We need the round lid over a robot vacuum's dust bin, 100,000 a year. Owners open it with one finger nearly every day.

Heights run from the deck it sits on. The recess has a radius of 84.3 mm at the deck and 84.6 mm at its rim, 4.2 mm up, with a 1 mm radius at the foot. The deck has two windows, x ±77.3 to ±80.3 and 10.6 mm wide. Just outside each hangs a wall, its inner face at x ±80.35 and its lower edge 12 mm below the deck. At y 86 a finger hollow, 27 mm across, goes 5 mm below the deck and runs under the lid's edge.

The bin's cover lies flush with the deck on the side away from the finger hollow, from y -5 out to a radius of 78 mm and within x ±70. Its carrying bar rises 2.3 mm, and the lip of its air port 1.6 mm, within a radius of 51 mm. The closed lid must keep the bin from lifting more than 0.5 mm. Nothing may stand over 6 mm above the deck.

ABS, injection moulded, gives a visible lid and its springs in one piece. The lid has a radius of 84 mm, which leaves 0.3 mm all round. A 0.7 mm chamfer under the skirt clears the radius at the recess's foot.

Two arms, 10 mm wide and 1.4 mm thick at the tip and 1.6 mm at the root, go down through the windows. Their barbs reach 0.65 mm under the hanging walls. To pass the windows' outer edges they give way by 0.7 mm. Over about 14.5 mm of free length that strains the root by 1.5 × 1.6 × 0.7/14.5² = 0.8%, which ABS stands day after day if the root is rounded. Sharp corners where the arms meet the lid would about double the strain there, to 1.6%, and crack them in time. So both faces of each arm have a 0.8 mm radius at the root, half the arm's thickness. The barbs' upper faces slope, so a pull opens the lid. They are undercuts, so the mould has two slides.

The skirt is cut away for 22 mm at the finger hollow, which leaves 7 mm for a fingertip under the edge. The underside lies 2.7 mm above the deck, clear of the carrying bar. A ring of 58 mm radius hangs from it to 0.3 mm above the deck and holds the bin down.

The part in build123d (millimetres):

```python
"""Lid. Heights run from the ground under the robot; the deck lies at z = 70."""

from build123d import *

WALL, THIN = 2, 1.6  # shells; inner mouldings
DRAFT = 1
RIB_DRAFT = 0.6
THIN_R = THIN / 2
ROOT_R = 0.5
GAP = 0.3
DECK = 70
LID_R = 84
LID_TOP, LID_UNDER, LID_DISC_R, LID_BEVEL_R, FINGER_NOTCH = 75, 72.7, 41, 78.5, (86, 30)
LID_LEAD = 0.7  # the chamfer of the lid's skirt, which clears the radius of its seat
LID_ARM, LID_BARB, LID_CATCH_Z, LID_RIB_R = (78.8, 80.2, 10), 0.8, 58, 58


def disc(d, *centres):
    with BuildSketch() as sketch:
        with Locations(*(centres or [(0, 0)])):
            Circle(d / 2)
    return sketch.sketch


def rect(x0, x1, y0, y1, r=0):
    with BuildSketch() as sketch:
        with Locations(((x0 + x1) / 2, (y0 + y1) / 2)):
            Rectangle(abs(x1 - x0), abs(y1 - y0))
        if r:
            fillet(sketch.vertices(), r)
    return sketch.sketch


def centred(w, h, at=(0, 0), r=0):
    return rect(at[0] - w / 2, at[0] + w / 2, at[1] - h / 2, at[1] + h / 2, r)


def outline(*points):
    """A polygon; a third number rounds that corner."""
    with BuildSketch() as sketch:
        Polygon(*[p[:2] for p in points], align=None)
        for x, y, r in (p for p in points if len(p) > 2):
            fillet(sketch.vertices().sort_by_distance((x, y, 0))[0], r)
    return sketch.sketch


def both(sketch):
    """The sketch on the left side and on the right."""
    with BuildSketch() as pair:
        add(sketch)
        mirror(about=Plane.YZ)
    return pair.sketch


def prism(sketch, z0, z1, taper=DRAFT):
    """The sketch extruded from height z0 to z1; it narrows by the taper as it goes."""
    neutral, solids = Plane((0, 0, z0), z_dir=(0, 0, z1 - z0)), []
    for face in sketch.faces():
        solid = Solid.extrude(Pos(Z=z0) * face, (0, 0, z1 - z0))
        walls = [f for f in solid.faces() if abs(f.normal_at().Z) < 0.5]
        solids.append(solid.draft(walls, neutral, taper) if taper else solid)
    return solids


def pad(sketch, z0, z1, taper=DRAFT):
    add(prism(sketch, z0, z1, taper))


def cut(sketch, z0, z1, taper=0):
    add(prism(sketch, z0, z1, taper), mode=Mode.SUBTRACT)


def trim(sketch, z0, z1, taper=0):
    add(prism(sketch, z0, z1, taper), mode=Mode.INTERSECT)


def inside_corners(part, *heights):
    """The edges at which two faces meet in a sharp hollow; if heights are given, those that lie level at one of them."""
    sides = {}
    for face in part.faces():
        for edge in face.edges():
            if edge.length > 0.01 and (not heights or any(all(abs((edge @ u).Z - z) < 0.01 for u in (0, 0.4, 1)) for z in heights)):
                sides.setdefault(edge, []).append((face.normal_at(edge @ 0.5), edge % 0.5))
    return ShapeList(edge for edge, pair in sides.items() if len(pair) == 2 and pair[0][0].cross(pair[1][0]).dot(pair[0][1]) < -0.7)


def spin(profile, at=(0, 0), mode=Mode.ADD, arc=360, middle=0):
    """Revolves a closed profile of (radius, height) about the upright through at."""
    section = Pos(*at) * Rot(Z=middle - arc / 2) * Rot(X=90) * outline(*profile)
    revolve(section, Axis((*at, 0), (0, 0, 1)), arc, mode=mode)


def along_y(sketch, y0, y1, mode=Mode.ADD):
    """Extrudes a front view (x, z)."""
    extrude(Plane.XZ.offset(-y0) * sketch, y1 - y0, dir=(0, 1, 0), mode=mode)


def lid_gaps(end=LID_R + 5):
    return both(rect(LID_ARM[1], end, -LID_ARM[2] / 2 - 1, LID_ARM[2] / 2 + 1))


low = DECK + WALL
with BuildPart() as lid:
    spin([(0, LID_TOP - 0.4), (LID_DISC_R - 0.3, LID_TOP - 0.4), (LID_DISC_R, LID_TOP), (LID_BEVEL_R, LID_TOP - 0.2), (LID_R - 0.1, 73.6), (LID_R, DECK + LID_LEAD),
          (LID_R - LID_LEAD, DECK), (LID_R - 1.5, DECK), (LID_R - 1.6, low, THIN_R), (LID_BEVEL_R, low), (LID_BEVEL_R - 3, LID_UNDER), (0, LID_UNDER)])
    cut(lid_gaps() + centred(FINGER_NOTCH[1] - 8, 6, (0, LID_R)), DECK - 1, low)
    # A ring keeps the bin from lifting, and two arms snap under the deck's catches
    pad(disc(2 * LID_RIB_R + THIN) - disc(2 * LID_RIB_R - THIN), LID_UNDER, DECK + GAP, DRAFT)
    fillet(inside_corners(lid.part, LID_UNDER), ROOT_R)
    x0, x1, w = LID_ARM
    catch = LID_CATCH_Z + 0.05
    # Both faces of each arm run out in a radius at the root, where it bends; the radius ends just inside the lid
    arm = outline((x0 - 1.4, low + 0.5), (x0 - 1.4, low + 0.3), (x0 - 0.2, low, THIN_R), (x0, catch - 3.4), (x1 - 0.3, catch - 3.4), (x1 + LID_BARB, catch - 1.2), (x1 + LID_BARB, catch - 0.55), (x1, catch),
                  (x1, low + 0.02, THIN_R), (x1 + 1, low + 0.02), (x1 + 1, low + 0.5))
    with BuildPart():
        along_y(both(arm), -w, w)
        trim(centred(2 * LID_R, w), low + 0.5, catch - 4, RIB_DRAFT)

result = lid.part
```
